Below a flywheel's tilting carrier, a cross-piece has to hold the spin motor's housing in line with the bearing above. Coordinates start where tilt axis Y meets spin axis Z.

- The carrier's two feet end at z = -15, at y = ±69, and are 60 mm wide. They have M4 threads at x = ±24, y = ±63.5 and 3 mm dowels at (17, -64.5) and (-17, 64.5).
- The housing comes up from below. Its pilot is 45.98 mm across, and its 60 mm flange seats at z = -21 with four M3 screws on a 53 mm circle, at 45 degrees to X and Y.
- A cable clip below needs one M4 screw at (12, -35).
- The lower spin bearing, at z = -41.5, pushes sideways with 37 N.
- The piece comes off for service and must return to its place.
- Make ten a year.

This piece sets the alignment of two bearings in separate parts, so its bore and dowel holes matter most. Both are milled in one set-up with the outline, from 6061-T6, and the plate is then faced to 6 mm.

The plate is 60 x 138 mm, like the feet it closes. A 46 mm bore takes the housing's pilot with 0.02 mm of play, and a 0.5 mm lead-in on its lower edge helps it enter. The dowel holes are 3.02 mm, so the plate slips on and off while the dowels stay in the carrier.

Beside the bore only 7 mm remains on each side. The bearing's 37 N acts 23.5 mm below mid-plate and gives 870 N mm. Over two 7 x 6 mm strips that is 870 / (14 x 6² / 6) = 10 MPa, low for this alloy.

The housing's M3 screws and the clip's M4 screw thread straight into the plate, so no nuts are needed near the wheel.

CAD program (build123d, mm):

```python
"""Bridge. Its lower face lies on z = 0 here, which is z = -21 from the tilt axis."""

import math
from build123d import *

M3, M4, M5, M8 = 3, 4, 5, 8
CLEAR = {M3: 3.4, M4: 4.5, M5: 5.5, M8: 8.4}
LEAD_IN = 0.5
FIT = 0.02
CARRIER_WIDTH = 60
CARRIER_END = 69
BRIDGE_THICK = 6
BRIDGE_SCREWS = [(sx * 24, sy * 63.5) for sx in (-1, 1) for sy in (-1, 1)]
DOWELS = [(17, -64.5), (-17, 64.5)]
DOWEL = 3
HOUSING_OD = 46
HOUSING_BOLTS = 53
LINE = 8
CORD, POWER_LEAD = 6, 4  # other cables, which this part doesn't hold
PCLIP_BAND = 1.2
PCLIP_LEG = 8
PCLIP_Y = -35
PCLIP_AXIS, PCLIP_SCREW, CORD_AXIS, CORD_SCREW, LEAD_AXIS, LEAD_SCREW = (d / 2 + more for d in (LINE, CORD, POWER_LEAD) for more in (PCLIP_BAND, PCLIP_LEG))


def bolt_circle(diameter, count, start=45):
    return [(diameter / 2 * math.cos(a), diameter / 2 * math.sin(a)) for a in (math.radians(start + 360 * k / count) for k in range(count))]


HOUSING_SCREWS = bolt_circle(HOUSING_BOLTS, 4)

with BuildPart() as bridge:
    with BuildSketch():
        RectangleRounded(CARRIER_WIDTH, 2 * CARRIER_END, 1)
        Circle(HOUSING_OD / 2, mode=Mode.SUBTRACT)
    extrude(amount=BRIDGE_THICK)
    chamfer(bridge.faces().sort_by(Axis.Z)[0].inner_wires()[0].edges(), LEAD_IN)
    with Locations(*BRIDGE_SCREWS):
        Hole(CLEAR[M4] / 2)
    with Locations(*DOWELS):
        Hole((DOWEL + FIT) / 2)
    with Locations(*HOUSING_SCREWS):
        Hole(M3 / 2)
    with Locations((PCLIP_SCREW, PCLIP_Y)):
        Hole(M4 / 2)

result = bridge.part
```
